I need the backbone of a drone's boom. It carries two lift stations and a fin, and hangs from the wing. Datum: midway between the lift stations, x forward.

- Hangers to the wing: x −205 and 70, each clocked by a 4 mm pin from port.
- Motor clamps: x ±653 and ±791, each with a 4 mm pin from above.
- The tail cone begins at x −1345 and needs at least 120 mm of seat; its pin comes from port at x −1365.
- The nose cap ends the boom at x 815.
- Six thin servo wires enter from above at x −95 in a grommet for a 10 mm hole and leave at the rear.

All these parts will be bored to your size; the fairing leaves 52 mm across at its narrowest. Loads: 422 N up at x ±722, and 310 N up or down at x −1603. Quantity: 80 a year.

The tail load decides the size. It acts 1.4 m behind the rear hanger and bends the backbone there with 433 N m. A lift station gives only 422 N × 0.65 m = 275 N m.

A 45 × 2 mm tube in 6061 has a section modulus of 2.78 cm³, so the stress is 156 MPa against a yield of about 240. A 40 × 1.5 mm tube would reach 257 MPa and bend. The rear lift station bends the tube the same way as an upward tail load, with 422 N × 0.52 m = 218 N m at the rear hanger. Both in full would make 651 N m and 234 MPa, just under yield; but the full tail load comes only at speed, when the lift rotors are parked. A round tube also lets hangers, clamps and cone slide on from the ends, and leaves a 41 mm bore for the wires.

It is stock tube sawn to 2,295 mm, from x −1480 to 815, which gives the cone a 135 mm seat. Seven 4 mm pin holes go through one wall each. They are drilled in one jig with the wire hole, because they set the angle of motors and fin to the wing.

The model, in CadQuery:

```python
"""Boom tube. The origin is at its rear end, x -1480 in the brief; z runs forward, x to port and y up."""

import cadquery as cq

STATION = 722
BOOM_ROWS = [(-1345, 27, 27, 2), (-1200, 27, 27, 2), (-1070, 29, 29, 2), (-935, 40, 40, 2), (-810, 61, 61, 2),
             (-722, 69, 69, 2), (-640, 64, 64, 2), (-572, 55, 55, 2), (-395, 55, 55, 2), (-290, 55, 42, 3.5),
             (-190, 55, 43, 4), (0, 55, 44, 4), (100, 55, 46, 4), (190, 55, 54, 2.8), (290, 55, 55, 2), (470, 55, 55, 2),
             (600, 65, 65, 2), (722, 70, 70, 2), (815, 64, 64, 2)]
BOOM_NOSE = BOOM_ROWS[-1][0]
HANGERS_X = (-205, 70)
TUBE_D, TUBE_WALL, TUBE_ENDS, TUBE_WAY = 45, 2, (-1480, BOOM_NOSE), (-95, 10)
KEY_PIN, CONE_PIN_X = (4, 16), -1365  # spring pins place and clock hangers, clamps and tail cone on the tube
CLAMP_PITCH = (138, 56)

HANGER_PINS = [(0, x - TUBE_ENDS[0]) for x in HANGERS_X]
CLAMP_PINS = [(end * STATION + x * CLAMP_PITCH[0] / 2 - TUBE_ENDS[0], 0) for end in (-1, 1) for x in (-1, 1)]
CONE_PIN = (0, CONE_PIN_X - TUBE_ENDS[0])

tube = (
    cq.Workplane("XY")
    .circle(TUBE_D / 2)
    .circle(TUBE_D / 2 - TUBE_WALL)
    .extrude(TUBE_ENDS[1] - TUBE_ENDS[0])
)

# each hole runs from the tube's axis out through one wall
way = cq.Workplane("ZX").center(TUBE_WAY[0] - TUBE_ENDS[0], 0).circle(TUBE_WAY[1] / 2).extrude(TUBE_D)
upper_pins = cq.Workplane("ZX").pushPoints(CLAMP_PINS).circle(KEY_PIN[0] / 2).extrude(TUBE_D)
side_pins = cq.Workplane("YZ").pushPoints([*HANGER_PINS, CONE_PIN]).circle(KEY_PIN[0] / 2).extrude(TUBE_D)

result = tube.cut(way).cut(upper_pins).cut(side_pins)
```
